The front brush of our pool robot needs a bearing carrier at its right end, where the drive gear sits. If the brush jams, the bearing sees about 150 N.

Datum is the brush axis and the inner face of the wheel guard, which leans half a degree. The guard has two 3.9 mm holes for screws from outside: one 21 mm behind the axis and 4 mm below it, one 26 mm straight above it. The gear's shaft passes through the guard on the axis. The plain bearing bush goes in from the brush side: 25.07 mm across, narrowing to 24.8 over 14 mm, with a 30 mm flange. Its flange seats 21 mm from the guard, and the brush's turning end disc, 52 mm across, begins at 21.4 mm. From 43 mm above the axis, the body fills everything more than 8 mm behind it. Sand gets in everywhere and must get out again. 20,000 a year.

The bush sits well clear of the guard, so this is a hollow box, open toward the guard and closed toward the brush. Its face is 2.6 mm thick and its walls 2.4 mm, about 20 mm deep, with the face 0.4 mm from the end disc.

The bore starts at 25 mm and narrows by 0.6 degrees a side with the bush, which gives a light press. A tube 30 mm across backs it over the full depth of the bush. The 150 N acts some 14 mm from the guard, a moment of 2.1 N m, which two screws 37 mm apart hold. They cut into cored bosses whose lengths follow the guard's lean.

The outline wraps the bore and the rear screw and tapers to an arm above, which passes in front of the body. An oval hole, 21 x 8 mm, in the front wall lets water into the box and out, but alone it would not clear the sand from behind the bush: the tube stands between them and ends only 0.6 mm from the guard, and the box's floor lies 22 mm below the hole. So the holder has a notch 16 mm wide and 5 mm deep in its edge at the guard, through the lower wall and the tube's underside, from 4 mm in front of the axis to 12 mm behind it. Through it both the tube and the box empty downward. It stops 15.4 mm from the closed face, clear of the bush, and is open toward the guard, so it needs no slide. It is moulded in ASA, with a slide for the oval hole, and the edges of its closed face are chamfered 1 mm.

The model, in CadQuery:

```python
"""Right holder, the left one's mirror image.

The origin lies on the brush axis in the closed face, 21 mm from the guard. x: rearward, y: down, z: toward the guard.
"""

import math
import cadquery as cq

DRAFT = 1.0
DEEP_DRAFT = 0.6
SHUT_OFF = 3.5  # lean of faces on which steel shuts on steel
PILOT = {2.9: 2.3, 3.5: 2.8, 4.2: 3.3}  # cored holes for thread-forming screws
BOSS = {2.9: 6.2, 3.5: 7.4, 4.2: 8.6}
FRONT_PITCH_R = 65.5
BELT = 3.5
TREAD = 3.75
FRONT_AXLE = (0, FRONT_PITCH_R + BELT / 2 + TREAD)
MODULE = 2
RING_TEETH = 54
PINION_TEETH = 14
GEAR_SPAN = MODULE * (RING_TEETH - PINION_TEETH) / 2
BRUSH_ANGLE = 228  # about the front axle, from rearward over the top
BRUSH_AXIS = (
    GEAR_SPAN * math.cos(math.radians(BRUSH_ANGLE)),
    FRONT_AXLE[1] + GEAR_SPAN * math.sin(math.radians(BRUSH_ANGLE)),
)
BRUSH_BUSH_D = 25
HOLDER_X, HOLDER_SHAPE = 139, [(-16.5, -16.5, 16), (29, -16.5, 10), (29, 6, 10), (4, 49, 3), (-4, 49, 3), (-13, 32, 40), (-16.5, 10, 60)]
HOLDER_HOLE = (8, 29, 4.5, 12.5, 3.9)  # oval, in the arm's front: from and to in height, and from the holder's inner face
HOLDER_BOSSES = [(21, -4), (0, 26)]
HOLDER_NOTCH, NOTCH_DEPTH = (-4, 12, -20, -10), 5  # in the edge at the guard, through the lower wall and the tube's underside
TUB_X = 162.5


def rect(u0, u1, v0, v1, r=0):
    return [(u0, v0, r), (u1, v0, r), (u1, v1, r), (u0, v1, r)]


def outline(corners, h=0, plane="XY", grow=0):
    """A closed wire through counterclockwise convex corners (u, v, radius), moved outward by grow."""
    points = [cq.Vector(u, v, 0) for u, v, _ in corners]
    runs = []
    for k, here in enumerate(points):
        come = (here - points[k - 1]).normalized()
        go = (points[(k + 1) % len(points)] - here).normalized()
        bend = math.atan2(come.cross(go).z, come.dot(go))
        out = cq.Vector(come.y + go.y, -come.x - go.x, 0).normalized()
        here = here + out * (grow / math.cos(bend / 2))
        run = [here]
        if corners[k][2]:
            r = corners[k][2] + grow
            reach = r * math.tan(bend / 2)
            run = [here - come * reach, here - out * (r * (1 / math.cos(bend / 2) - 1)), here + go * reach]
        runs.append([(p.x, p.y) for p in run])

    path = cq.Workplane(plane).workplane(offset=h).moveTo(*runs[0][0])
    for k, run in enumerate(runs):
        if k:
            path = path.lineTo(*run[0])
        if len(run) > 1:
            path = path.threePointArc(run[1], run[2])
    return path.close().val()


def slope(length, draft):
    return abs(length) * math.tan(math.radians(draft))


def slab(corners, start, end, plane="XY", draft=DRAFT, grow=0):
    """An outline extruded from start to end; it narrows on the way by its draft."""
    wires = [
        outline(corners, start, plane, grow),
        outline(corners, end, plane, grow - slope(end - start, draft)),
    ]
    return cq.Workplane(obj=cq.Solid.makeLoft(wires, ruled=True))


def post(at, d, start, end, draft=DRAFT):
    """A round pin, d across at start."""
    return cq.Workplane(
        obj=cq.Solid.makeCone(
            d / 2,
            d / 2 - slope(end - start, draft),
            abs(end - start),
            cq.Vector(*at, start),
            cq.Vector(0, 0, math.copysign(1, end - start)),
        )
    )


def boss(at, screw, top, root):
    return post(at, BOSS[screw], top, root, -0.55)


def pilot(at, screw, top, floor):
    r = PILOT[screw] / 2
    return (
        cq.Workplane("XZ")
        .polyline([
            (0, top + 1),
            (r + 0.4, top + 1),
            (r + 0.4, top),
            (r, top - 0.6),
            (r - slope(floor - top, 0.55), floor),
            (0, floor),
        ])
        .close()
        .revolve(360, (0, 0, 0), (0, 1, 0))
        .translate((*at, 0))
    )


def guard_inside(z):
    """The inner face of the wheel guard leans by its draft."""
    return TUB_X - 2.2 - (z - 4) * slope(1, 0.52)


def holder_seat(at):
    """How far from a holder's inner face a boss at this place meets the guard."""
    return guard_inside(BRUSH_AXIS[1] + at[1] + BOSS[3.5] / 2) - HOLDER_X


def holder_hole():
    """Through the front wall, into the box round the bush's tube."""
    return slab(rect(*HOLDER_HOLE), -30, -9, "YZ")


def make_left_holder():
    """Closed toward the brush; its arm rises in front of the body, as a step on the wheel guard."""
    deep = holder_seat(HOLDER_BOSSES[1])
    holder = (
        slab(HOLDER_SHAPE, deep - 0.3, 0)
        .faces("<Z")
        .edges()
        .chamfer(1)
        .cut(slab(HOLDER_SHAPE, deep, 2.6, grow=-2.4))
        .cut(holder_hole())
        .union(post((0, 0), BRUSH_BUSH_D + 5.2, 2, deep - 0.3, DEEP_DRAFT))
    )
    for at in HOLDER_BOSSES:
        holder = holder.union(boss(at, 3.5, holder_seat(at), 2))
    holder = holder.cut(post((0, 0), BRUSH_BUSH_D, -0.1, deep, DEEP_DRAFT))
    for at in HOLDER_BOSSES:
        holder = holder.cut(pilot(at, 3.5, holder_seat(at), 2.2))
    return holder.cut(slab(rect(*HOLDER_NOTCH), deep, deep - 0.3 - NOTCH_DEPTH, draft=SHUT_OFF))  # lets the sand out of tube and box


result = make_left_holder().mirror("XZ")
```
